We need a cover for the lower bearing opening of a high-vacuum pump. Measure from the pump's mounting face, inward.

- The aluminium base has a recess 58.4 mm across and 7 mm deep. Beyond it runs a 36 mm bore, with a lead-in chamfer that ends at 9 mm.
- The recess floor has four M4 holes, tapped 8.5 mm deep, on a 50 mm circle.
- The rotor's shaft ends at 17 mm and spins at 51,000 rpm.

Inside is fore-vacuum, outside is air at 1 bar, and the pump is baked at up to 80 C. Nothing may stand proud of the mounting face, since the pump is bolted down on it. Service staff must be able to draw the cover out with no edge to pry on. 600 a year.

Air presses the cap inward with only 0.1 N/mm2 x pi x 18² = 102 N, so sealing and access shape it. I turn it from 6061-T6, like the base, so both expand alike.

A 35.96 mm spigot centres it in the bore and ends at 15 mm, 2 mm short of the shaft. The O-ring groove is centred at 11 mm, past the lead-in chamfer, and squeezes a 2 mm cord by about a quarter. Sealing on the bore means that the screws needn't compress the ring.

The M4 heads are 4 mm high, so they sit in pockets 4.2 mm deep, with 2.6 mm of metal beneath. The pockets run out through the rim. For removal there is a blind M4 hole in the centre, tapped 8 mm deep; 4.8 mm of metal remains behind it, so it can't leak.

The flange is 6.8 mm thick in the 7 mm recess, so its outer face lies 0.2 mm inside the mounting face. A 7 mm flange would have no margin: with 0.1 mm too much on the flange, or too little on the recess, it would stand 0.1 mm proud and the pump would no longer sit flat. I hold the flange and the pockets' depth to ±0.1 mm, and ask the base's designer to hold the recess to the same, so at worst the outer face is flush. The heads lie 0.4 mm inside the mounting face. With flange, recess and pocket each 0.1 mm out the wrong way, 0.1 mm of that is left.

The part in FreeCAD (millimetres):

```python
"""Bearing cap."""

import FreeCAD as App
import Part
from FreeCAD import Vector
import math

EDGE = 0.4
MARK_PITCH, MARK_DEPTH = 0.6, 0.12  # concentric turning marks
CHAMBER_R = 18
FIT = 0.02
CAP_R = 29
CAP_SCREW_R = 25
POCKET_R = 5
POCKET_DEPTH = 4.2
POCKET_FLARE = 10
CENTRE_THREAD, CENTRE_DEPTH = 4, 8  # a screw in the blind centre hole draws the cap
CAP_INSET = 0.2  # the outer face lies this far inside the mounting face
CAP_T, CAP_SPIGOT_TOP, CAP_SEAL_Z = 7 - CAP_INSET, 15 - CAP_INSET, 11 - CAP_INSET  # from the outer face
METRIC = {3: (0.5, 3.4, 5.5, 2.5), 4: (0.7, 4.5, 7, 3), 5: (0.8, 5.5, 8.5, 4), 6: (1, 6.6, 10, 5)}
GLAND_DEPTH, GLAND_WIDTH = 0.75, 1.4  # O-ring glands, in cords
CORD = 2
CAP_MARKS = (CENTRE_THREAD / 2 + MARK_PITCH, CAP_R - EDGE)


def circle_of(radius, count=4, start=0):
    angles = [math.radians(start + 360 * i / count) for i in range(count)]
    return [(radius * math.cos(a), radius * math.sin(a)) for a in angles]


CAP_SCREWS = circle_of(CAP_SCREW_R)
FLIP = App.Placement(Vector(0, 0, 0), App.Rotation(Vector(1, 0, 0), 180))
CAP_RIM = [(CAP_R - EDGE, 0), (CAP_R, EDGE), (CAP_R, CAP_T - EDGE)]
CAP_BACK = [(CHAMBER_R - FIT - EDGE, CAP_SPIGOT_TOP), (CHAMBER_R - FIT, CAP_SPIGOT_TOP - 1), (CHAMBER_R - FIT, CAP_T),
            (CAP_R - EDGE, CAP_T), (CAP_R, CAP_T - EDGE)]


def gland(inner, z, cord, depth=GLAND_DEPTH):
    return inner, inner + depth * cord, z - GLAND_WIDTH * cord / 2, z + GLAND_WIDTH * cord / 2


CAP_GLAND = gland(CHAMBER_R - GLAND_DEPTH * CORD, CAP_SEAL_Z, CORD)


def mark_radii(inner, outer):
    return [inner + (i + 0.5) * MARK_PITCH for i in range(int((outer - inner) / MARK_PITCH))]


def marked_face(inner, outer):
    return [(inner, 0)] + [p for r in mark_radii(inner, outer) for p in ((r, MARK_DEPTH), (r + MARK_PITCH / 2, 0))]


def turned(profile):
    points = [Vector(r, 0, z) for r, z in dict.fromkeys(profile)]
    face = Part.Face(Part.makePolygon(points + points[:1]))
    return face.revolve(Vector(0, 0, 0), Vector(0, 0, 1), 360)


def ring(inner, outer, z0, z1):
    return turned([(inner, z0), (outer, z0), (outer, z1), (inner, z1)])


def drilled(d, depth, point=140):
    """A blind hole down from z = 0, with the drill's point."""
    return turned([(0, 0), (d / 2, 0), (d / 2, -depth), (0, -depth - d / 2 * math.tan(math.radians(90 - point / 2)))])


def tapped(d, depth, core_depth=None):
    pitch = METRIC[d][0]
    core = drilled(d - pitch, core_depth or depth + 2 * pitch)
    thread = turned([(0, 0), (d / 2 + 0.2, 0), (d / 2, -0.2), (d / 2, -depth), (0, -depth)])
    return core.fuse(thread).removeSplitter()


cap = turned([(0, 0)] + marked_face(*CAP_MARKS) + CAP_RIM + CAP_BACK[::-1] + [(0, CAP_SPIGOT_TOP)])
cap = cap.cut(ring(*CAP_GLAND))

flare = App.Rotation(Vector(0, 0, 1), POCKET_FLARE)
touch = flare.multVec(Vector(0, POCKET_R, 0))
mouth = touch + flare.multVec(Vector(2 * POCKET_R, 0, 0))
touch_low = Vector(touch.x, -touch.y, 0)
mouth_low = Vector(mouth.x, -mouth.y, 0)
arc = Part.Arc(touch_low, Vector(-POCKET_R, 0, 0), touch).toShape()
sides = Part.makePolygon([touch, mouth, mouth_low, touch_low])
pocket = Part.Face(Part.Wire([arc] + sides.Edges)).extrude(Vector(0, 0, POCKET_DEPTH + 1))
pocket.translate(Vector(CAP_SCREW_R, 0, -1))  # starts 1 below the marked face
for i in range(len(CAP_SCREWS)):
    cap = cap.cut(pocket.rotated(Vector(0, 0, 0), Vector(0, 0, 1), 360 * i / len(CAP_SCREWS)))

for x, y in CAP_SCREWS:
    cap = cap.cut(Part.makeCylinder(METRIC[4][1] / 2, CAP_T + 2, Vector(x, y, -1)))

cap = cap.cut(tapped(CENTRE_THREAD, CENTRE_DEPTH).transformed(FLIP.toMatrix()))

cap.translate(Vector(0, 0, CAP_INSET))  # z = 0 is now the mounting face

result = cap
Part.show(result)
```
